- Passes a fingertip's push from the top of a toy quadcopter to a small switch inside; 50,000 a year.
- Datum: top of the switch's plunger at rest, on the button's axis, z up.
- Switch: plunger 2 mm across, travel 0.25 mm.
- Cover: a crowned shell with an 11.9 mm hole. Round the hole its underside lies 4.4 mm above the datum at the front and 5.2 mm at the rear; its outer face lies 5.6 to 6.3 mm above.
- The button goes in from inside before the shell is closed, and must not fall out.
- The shell must never press it on the switch.
- Room under the shell: 14 mm across.
- A child may push with 20 N.

The button only has to stand on the plunger and stay behind the hole, so one turned shape in moulded ABS does both. The cap is 11.4 mm across, which leaves 0.25 mm all round. A 13.4 mm flange under the shell keeps it in. The flange's top is 4 mm above the plunger, so even at the low front edge 0.4 mm stays free and the shell cannot hold the switch down.

The top stands at 6.1 mm, about level with the crown, and has a dish 0.3 mm deep to guide the finger. A central stem, 2 mm at its foot, meets the plunger: 20 N on 3.1 mm² is 6.4 MPa, which is easy for ABS. The rest is hollow, with a skirt and flange of 1 mm, so that the visible face doesn't sink toward its rim. Over the stem, which is 2.2 mm thick at its root under a face of 1 mm, it will sink a little; that is in the middle of the dish, where it only deepens the hollow. The hollow opens downward, and the mould parts under the flange.

The model, in CadQuery:

```python
"""Power button. Its origin is where the stem meets the switch."""

import math
import cadquery as cq

WALL = 1.0
BUTTON_D = 11.4
BUTTON_FLANGE = 4

flange, top, r = BUTTON_FLANGE, BUTTON_FLANGE + 2.1, BUTTON_D / 2
button = (
    cq.Workplane("XZ")
    .polyline([(0, top - 0.3), (3, top - 0.3), (3.4, top), (r - 0.4, top), (r, top - 0.4), (r, flange), (r + 1, flange), (r + 1, flange - WALL),
               (r - WALL, flange - WALL), (r - WALL - 0.05, top - 1.3), (1.1, top - 1.3), (1, 0), (0, 0)])
    .close()
    .revolve(360, (0, 0, 0), (0, 1, 0))
    .edges("%CIRCLE")
    .filter(lambda e: math.isclose(e.Center().z, top - 1.3, abs_tol=1e-4))
    .fillet(WALL / 3)
)

result = button
```
